- Closes a hydraulic vane chamber in a subsea arm's wrist and carries one end of its shaft.
- Datum: shaft axis and chamber face; z outward. The chamber is a fan towards +x, up to 74° to each side, 38 mm in radius, with a hub 12 mm in radius; a slot behind the hub reaches x = −15.5.
- Aluminium block: face y = ±47, x = −22 (a step) to 52. M8 threads at (−13.8, ±24), (−4, ±38.5), (30, ±38.5), (43.7, ±21); 8 mm dowels at (44.5, ±39.5).
- A moving cheek passes at z = 17.5, with a 1.45 mm thrust washer under it.
- The 20 mm shaft needs a bush 20 × 26 × 8, a sea seal 20 × 26 × 4 outside it, and a pressure seal 20 × 24 × 2.55 that must stand 0.35 mm proud at the chamber. A 2 mm hole into the shaft at z = 5 drains the bush, so that oil past the pressure seal does not load the sea seal.
- Oil at 21 MPa lifts the cover with 64 kN; the bush takes 8.7 kN sideways.
- Seawater outside.
- Four a year.

Oil pressure, side load and a tight height meet in this plate. It is milled from 6061-T6, the block's family of metal, and is 16 mm thick, which leaves room for the thrust washer.

Eight M8 screws share 64 kN at 8 kN each, or 219 MPa. Their heads sink 8.2 mm, so the cheek can pass. The holes are 8.4 mm, a fine clearance. The dowels centre the cover and take the bush's side load.

From outside, one 26 mm bore 12 mm deep seats bush and sea seal in line. From the chamber, a 24 mm recess 2.2 mm deep takes the pressure seal. Between them is a 1.8 mm land, bored 20.1 mm so that the shaft does not rub.

A groove 3.2 mm wide and 2 mm deep follows the fan and squeezes a 2.5 mm O-ring by 20%.

The model, in build123d:

```python
"""Wrist cover."""

import math
from build123d import *

PLAY = 0.05  # between the cover's edge and the block's step
FACE_GROOVE = (3.175, 2)
FACE_SEAL_OUT = 3.75


def polar(r, angle):
    return r * math.cos(math.radians(angle)), r * math.sin(math.radians(angle))


def mirrored(*points):
    return [(u, side) for u, v in points for side in (v, -v)]


WRIST_VANE = (12, 38, 16.5, 12, 5, 3.3, 65)  # 225 N m, of which its bushes and shoulder seals take 11
SIDE_SLOT = 3.5
SEA_SEAL_W = 4
WRIST_BUSH = (20, 26, 8)
WRIST_SHOULDER = (20, 24, 2.2)
BLOCK_X, BLOCK_R, WRIST_COVER_T, WRIST_COVER_BACK = 47, 52, 16, 22
WRIST_BOLTS, WRIST_DOWELS, WRIST_SUNK = mirrored((-13.8, 24), (-4, 38.5), (30, 38.5), (43.7, 21)), mirrored((44.5, 39.5)), (13.5, 8.2)  # centred on the oil's 64 kN, 8 kN a screw
PIN_D = 8
RUNNING_PIN = PIN_D + 0.03
WAYS = {"+x": (1, 0, 0), "-x": (-1, 0, 0), "+y": (0, 1, 0), "-y": (0, -1, 0), "+z": (0, 0, 1), "-z": (0, 0, -1)}
FACING = {"+x": Rot(0, 90, 0), "-x": Rot(0, -90, 0), "+y": Rot(-90, 0, 0), "-y": Rot(90, 0, 0), "+z": Rot(0, 0, 0), "-z": Rot(180, 0, 0)}
BELOW = (Align.CENTER, Align.CENTER, Align.MAX)
CENTRE = [(0, 0)]


def spots(way, level, points=CENTRE):
    """Places on the face that looks that way, each with z out of the face; points give the other two coordinates."""
    k = "xyz".index(way[1])
    return [Pos(*p[:k], level, *p[k:]) * FACING[way] for p in points]


def shifted(points, du, dv):
    return [(u + du, v + dv) for u, v in points]


def across(axis, level):
    return {"x": Plane.YZ.offset(level), "y": Plane.XZ.offset(-level), "z": Plane.XY.offset(level)}[axis]


def rect(u0, u1, v0, v1, r=0):
    return [(u0, v0, r), (u1, v0, r), (u1, v1, r), (u0, v1, r)]


def rounded_path(corners, closed=True):
    """Lines through the corners (u, v) or (u, v, radius), with an arc at each that has a radius."""
    points, stops = [Vector(*c[:2]) for c in corners], []
    for k, (p, c) in enumerate(zip(points, corners)):
        if len(c) < 3 or not c[2]:
            stops.append([p])
            continue
        a, b = (points[k - 1] - p).normalized(), (points[(k + 1) % len(points)] - p).normalized()
        half = math.acos(a.dot(b)) / 2
        stops.append([p + a * c[2] / math.tan(half), p + (a + b).normalized() * c[2] * (1 / math.sin(half) - 1), p + b * c[2] / math.tan(half)])
    edges = []
    for k, stop in enumerate(stops):
        if len(stop) == 3:
            edges.append(Edge.make_three_point_arc(*stop))
        following = stops[(k + 1) % len(stops)][0]
        if (closed or k + 1 < len(stops)) and (following - stop[-1]).length > 1e-6:
            edges.append(Edge.make_line(stop[-1], following))
    return Wire(edges)


def outline(corners):
    return Face(rounded_path(corners))


def pad(axis, low, high, corners, mode=Mode.ADD):
    with BuildSketch(across(axis, low)) as section:
        add(outline(corners))
    extrude(section.sketch, high - low, dir=WAYS["+" + axis], mode=mode)


def drilled(places, d, depth):
    with Locations(*places):
        Cylinder(d / 2, depth, align=BELOW, mode=Mode.SUBTRACT)


def sealed_area(sizes):
    """What the O-ring round a vane's chamber encloses: a fan, or a circle where the vane swings far."""
    hub, tip = sizes[0] + SIDE_SLOT + 3, sizes[1] + FACE_SEAL_OUT
    apex = -hub / math.sin(math.radians(55))
    with BuildSketch(mode=Mode.PRIVATE) as area:
        Circle(tip)
        if sizes[-1] < 90:
            add(outline([(apex, 0, hub), *shifted([polar(3 * tip, a) for a in (-55, 0, 55)], apex, 0)]), mode=Mode.INTERSECT)
            fillet([v for v in area.vertices() if abs(v.Y) > hub], 8)
    return area.face()


def face_groove(level, sizes):
    line, (width, depth) = sealed_area(sizes).outer_wire(), FACE_GROOVE
    with BuildSketch(across("z", level)) as track:
        add(Face(line.offset_2d(width / 2)))
        add(Face(line.offset_2d(-width / 2)), mode=Mode.SUBTRACT)
    extrude(track.sketch, depth, dir=(0, 0, 1), mode=Mode.SUBTRACT)


with BuildPart() as cover:
    pad("z", 0, WRIST_COVER_T, rect(PLAY - WRIST_COVER_BACK, BLOCK_R, -BLOCK_X, BLOCK_X, 3))
    drilled(spots("+z", WRIST_COVER_T), WRIST_BUSH[0] + 0.1, WRIST_COVER_T)
    drilled(spots("+z", WRIST_COVER_T), WRIST_BUSH[1], WRIST_BUSH[2] + SEA_SEAL_W)
    drilled(spots("+z", WRIST_COVER_T, WRIST_DOWELS), RUNNING_PIN, WRIST_COVER_T)
    drilled(spots("+z", WRIST_COVER_T, WRIST_BOLTS), 8.4, WRIST_COVER_T)  # ISO 273 fine
    drilled(spots("+z", WRIST_COVER_T, WRIST_BOLTS), *WRIST_SUNK)
    drilled(spots("-z", 0), *WRIST_SHOULDER[1:])
    face_groove(0, WRIST_VANE)

result = cover.part
```
